At the end of a drone's cross tube an electrical socket has to sit firmly and keep rain out of the tube. The tube is 30 mm outside and 27 mm inside, and its end stops 1 mm short of the flat floor of a 30.1 mm bore in a hinge piece; a 26 mm opening in that floor gives access to the socket. The socket's body is 6 × 16 mm with corners of 1.5 mm and is 9 mm long, its face level with the hinge's floor. A plug is pushed in and pulled out by hand when an arm is changed. Three leads leave toward the inside of the tube. We need 400 a year, for outdoor use.

This is a bung with a shaped hole. At 400 a year a mould isn't worth its price, and a slot with small inside corners is slow to mill, so it is printed in PA12 powder.

The body is 26.7 mm across, which leaves 0.15 mm all round in the tube for adhesive. The bond both holds it and seals it. The slot is 6.3 × 16.3 mm, with the same gap round the socket, and runs through the full 9 mm so that the socket is held along its whole length.

A rim 1 mm thick and 29.4 mm across fills the space between the tube's end and the hinge's floor. Pushing the plug in therefore can't drive the bung down the tube, and pulling can't draw it out past the floor. A 0.5 mm chamfer at the inner end helps it start.

CAD program (OpenSCAD, mm):

```openscad
// Socket holder. Shuts the cross tube against water; its rim lies between the tube's end and the floor of the hinge's seat.

$fn = 96;
eps = 0.01;

LEAD_IN = 0.5;
TUBE_D = 30;
TUBE_WALL = 1.5;
// a bung in each end of a cross tube carries the arm's socket
HOLDER_LEN = 9;
HOLDER_RIM = 1;
HOLDER_PLAY = 0.3;
ARM_PLUG = [6, 16];

r = TUBE_D / 2 - TUBE_WALL - HOLDER_PLAY / 2;
rim = TUBE_D / 2 - HOLDER_PLAY;

module plug_section(grown = 0) {
    corner = 1.5 + grown / 2;
    offset(r = corner)
        square([ARM_PLUG[0] + grown - 2 * corner, ARM_PLUG[1] + grown - 2 * corner], center = true);
}

module holder() {
    rotate([90, 0, 90])
        difference() {
            rotate_extrude()
                polygon([
                    [0, 0],
                    [0, -HOLDER_LEN],
                    [r - LEAD_IN, -HOLDER_LEN],
                    [r, LEAD_IN - HOLDER_LEN],
                    [r, -HOLDER_RIM],
                    [rim, -HOLDER_RIM],
                    [rim, 0]
                ]);
            translate([0, 0, -HOLDER_LEN - eps])
                linear_extrude(HOLDER_LEN + 2 * eps)
                    plug_section(HOLDER_PLAY);
        }
}

holder();
```
